A belt tensioner's arm swings through 30 degrees on this shaft, and trembles on it whenever the engine runs. Depths are in mm from the bracket's front face.

- Bracket, aluminium: 20 mm bore from depth 18 to 5, then a 12 mm hole to the front, countersunk to 16.6 mm at the face.
- Two lined bushes in the arm: 20 mm bore, depths 23 to 53.
- O-ring, 19.5 x 3 mm, at about depth 19.
- Thrust washer, nylon, between the arm's back and the end plate: 1.5 mm thick, 20.6 mm bore, depths 53 to 54.5.
- End plate, steel: 2.5 mm thick, 14.2 mm hole, front face at depth 54.5. It must be held for good.
- Load: belt, damper and spring together bend the shaft by up to 65 Nm at the bracket's rear face, depth 18.
- Neither end may rely on friction alone, since the bracket grows more than steel up to 120 C.
- Nothing may stand in front of the bracket's face, or behind depth 62.

We need 100,000 a year.

Friction alone is ruled out, so both ends are riveted. That calls for a soft, ductile steel: C10C, cold headed, then turned and ground.

The seat is 20.05 mm, a 0.05 mm press in the bracket, and stops on the shoulder at depth 5. In front of it an 11.8 mm tenon passes the 12 mm hole and is spread to 14 mm in the countersink, 1 mm below the face. The bearing length is 19.96 mm, which gives the bushes 0.04 mm of play.

At the rear a second shoulder sets the end plate at depth 54.5. A 14 mm stub goes through the plate and is staked to 17 mm, 1.5 mm high, so the shaft ends at depth 58.5.

Bending gives 65,000 / 781 = 83 MPa, which this mild steel carries. Leads 1.5 mm long at both ends of the 20 mm length help the shaft into the bracket and the bushes over it.

The part in CadQuery (millimetres):

```python
"""Pivot shaft."""

import cadquery as cq

TENON_HOLE, TENON_SINK, FLARE_D = 12, 2.3, 14  # the shaft's end is riveted into this countersink
SEAT_FLOOR = 5
SEAT_DEPTH = 18
ARM_BACK = 53
SHAFT_D, SHAFT_PLAY, SHAFT_GRIP, SHAFT_FRONT, SHAFT_NOSE, SHAFT_LEAD = 20, 0.04, 0.05, 1, 19.2, 1.5
TENON_D, STUB_D, STAKE_D, STAKE_H = 11.8, 14, 17, 1.5
PLATE_T = 2.5
WASHER_T = 1.5
PLATE_DEPTH = ARM_BACK + WASHER_T


def shaft_profile(flare):
    """Tenon, press seat, journal and stub: the shaft between its two riveted ends."""
    seat, journal, nose = (SHAFT_D + SHAFT_GRIP) / 2, (SHAFT_D - SHAFT_PLAY) / 2, SHAFT_NOSE / 2
    return (
        flare
        .lineTo(TENON_D / 2, -SEAT_FLOOR + 0.2)
        .tangentArcPoint((0.2, -0.2))
        .lineTo(nose, -SEAT_FLOOR)
        .lineTo(seat, -SEAT_FLOOR - SHAFT_LEAD)
        .lineTo(seat, -SEAT_DEPTH)
        .lineTo(journal, -SEAT_DEPTH)
        .lineTo(journal, SHAFT_LEAD - PLATE_DEPTH)
        .lineTo(nose, -PLATE_DEPTH)
        .lineTo(STUB_D / 2 + 0.2, -PLATE_DEPTH)
        .tangentArcPoint((-0.2, -0.2))
    )


rim, back = TENON_HOLE / 2 + TENON_SINK, -PLATE_DEPTH - PLATE_T
flare = (
    cq.Workplane("XZ")
    .moveTo(0, -SHAFT_FRONT)
    .lineTo(FLARE_D / 2, -SHAFT_FRONT)
    .lineTo(FLARE_D / 2, FLARE_D / 2 - rim)
    .lineTo(TENON_D / 2, TENON_D / 2 - rim)
)

result = (
    shaft_profile(flare)
    .lineTo(STUB_D / 2, back)
    .lineTo(STAKE_D / 2, back)
    .lineTo(STAKE_D / 2, back - STAKE_H + 1)
    .tangentArcPoint((-1, -1))
    .lineTo(0, back - STAKE_H)
    .close()
    .revolve(360, (0, 0, 0), (0, 1, 0))
)
```
